- Holds a corner of a frameless glass door and turns in the cabinet. One part for the upper and lower corner; 6,000 a year.
- Datum: the pane's corner; x along its short edge, z along its long edge.
- Pane: toughened, 4 mm thick, 412 mm high, edges chamfered 0.6 mm, with 6 mm holes at (21, 17) and (34, 11). No metal may touch it, and it must stay held if an adhesive fails.
- Pivot axis: parallel to z, at x 7, in the pane's mid-plane.
- Bushes: bore 8 mm, 3.8 mm long, flange 13 mm; flange faces 421.4 mm apart.
- Cabinet corner: radius 1.6 mm, centred 10.4 mm outboard of the axis and 12.6 mm behind it. The door must open past 180 degrees.
- Loads: 14 N of door weight on the lower bush; up to 200 N across each pin at the end of the swing.

Pocket and pin in one piece keep the axis true to the glass, so I mould the shoe in glass-filled nylon, PA6-GF30, drawn along the pin.

The pocket leaves 0.5 mm at the pane's faces and its long edge for an elastic bond. Two 4.1 mm holes, cored by one slide, take barbed nylon pegs through the pane's holes; they hold the glass if the bond lets go. The cheeks are about 2.5 mm thick, which makes the shoe 10 mm thick at its base. At that thickness it meets the cabinet's corner only at about 206 degrees.

The pin is 7.7 mm at its root and 8 mm long, so it stays in its bush if the door is lifted. It is cored 3.5 mm to keep the wall even. At the upper corner, 200 N at the far end of the bush acts up to 3.8 + 2 = 5.8 mm out, and the root sees about 27 MPa. A 1.2 mm collar carries the weight. With the 2.5 mm pocket floor at both corners, 2 mm of play is left between the bushes.

The model, in CadQuery:

```python
"""Pivot shoe. Origin: root of the pivot. The same shoe serves both corners, so the upper one shows its pegs in front."""

from math import radians, tan
import cadquery as cq

DRAFT, ROOT_R = 0.6, 0.6  # least draft of tall walls; radius at the roots of pins and pockets
SHUT_OFF = 3  # slope of faces beside which mould steel meets steel
GLASS_W = 300
GLASS_T = 4
GLASS_EDGE = 0.6
BUSH_BORE = 8
BUSH_RIM = 13
PIVOT_X = 143
PIN_D = BUSH_BORE - 0.3
PIN_L = 8
PIN_CORE = 3.5
SHOE_L, SHOE_H, SHOE_T, SHOE_FLAT, SHOE_NOSE, SHOE_R = 48, 30, 10, 13, 14, 8
SHOE_WALL, SHOE_COLLAR, BOND = 2.5, 1.2, 0.5
PEG_D = 4
PEG_L = 9
PEG_BORE = PEG_D + 0.1
PEGS = ((21, 17), (34, 11))  # from the pane's corner, the first as near to it as toughening allows
SHOE_HEEL = GLASS_W / 2 + SHOE_WALL - PIVOT_X  # from the pin to the closed end
PEG_SEATS = [(x + PIVOT_X - GLASS_W / 2, z + SHOE_WALL) for x, z in PEGS]


def shoe_outline():
    """The shoe seen from the front, left open at its heel."""
    nose = SHOE_L - SHOE_HEEL
    points = [(-SHOE_L, 0), (nose - SHOE_NOSE * tan(radians(SHUT_OFF)), 0), (nose, SHOE_NOSE),
              (SHOE_FLAT - SHOE_HEEL, SHOE_H), (-SHOE_L, SHOE_H), (-SHOE_L, 0)]
    return cq.Sketch().polygon(points).vertices(">Y and (not <X)").fillet(SHOE_R)


pocket_end = SHOE_WALL - SHOE_HEEL - BOND

shoe = (
    cq.Workplane("XY", origin=(SHOE_L - SHOE_HEEL, 0, 0))
    .placeSketch(cq.Sketch().rect(2 * SHOE_L, SHOE_T).vertices().fillet(SHOE_WALL))
    .extrude(SHOE_H, taper=-DRAFT)
    .intersect(cq.Workplane("XZ").placeSketch(shoe_outline()).extrude(SHOE_T, both=True))
)

# pocket for the glass
pocket = (
    cq.Workplane("XY", origin=(pocket_end + SHOE_L, 0, SHOE_WALL))
    .placeSketch(cq.Sketch().rect(2 * SHOE_L, GLASS_T + 2 * BOND).vertices().fillet(BOND + GLASS_EDGE + 0.2))
    .extrude(SHOE_H, taper=-DRAFT)
    .faces("<Z").edges().fillet(BOND + GLASS_EDGE)  # it centres the pane by its ground edge
)
pegs = (
    cq.Workplane("XZ", origin=(0, SHOE_T / 2 - PEG_L, 0))
    .pushPoints(PEG_SEATS)
    .circle(PEG_BORE / 2)
    .extrude(-SHOE_T)
)
shoe = shoe.cut(pocket).cut(pegs)

# thrust collar and hollow pin
collar = cq.Workplane("XY").slot2D(BUSH_RIM, SHOE_T - 0.2).extrude(-SHOE_COLLAR)
pin = (
    cq.Workplane("XY", origin=(0, 0, -SHOE_COLLAR - PIN_L))
    .circle(PIN_D / 2 - PIN_L * tan(radians(DRAFT)))
    .extrude(PIN_L, taper=-DRAFT)
)
bore = (
    cq.Workplane("XY", origin=(0, 0, -SHOE_COLLAR - PIN_L))
    .circle(PIN_CORE / 2)
    .extrude(PIN_L + SHOE_COLLAR, taper=DRAFT)
)
shoe = shoe.union(collar).union(pin)
shoe = shoe.edges(cq.selectors.NearestToPointSelector((0, 0, -SHOE_COLLAR))).fillet(ROOT_R)
shoe = shoe.faces("<Z").edges().chamfer(0.8)
shoe = shoe.cut(bore)

result = shoe
```
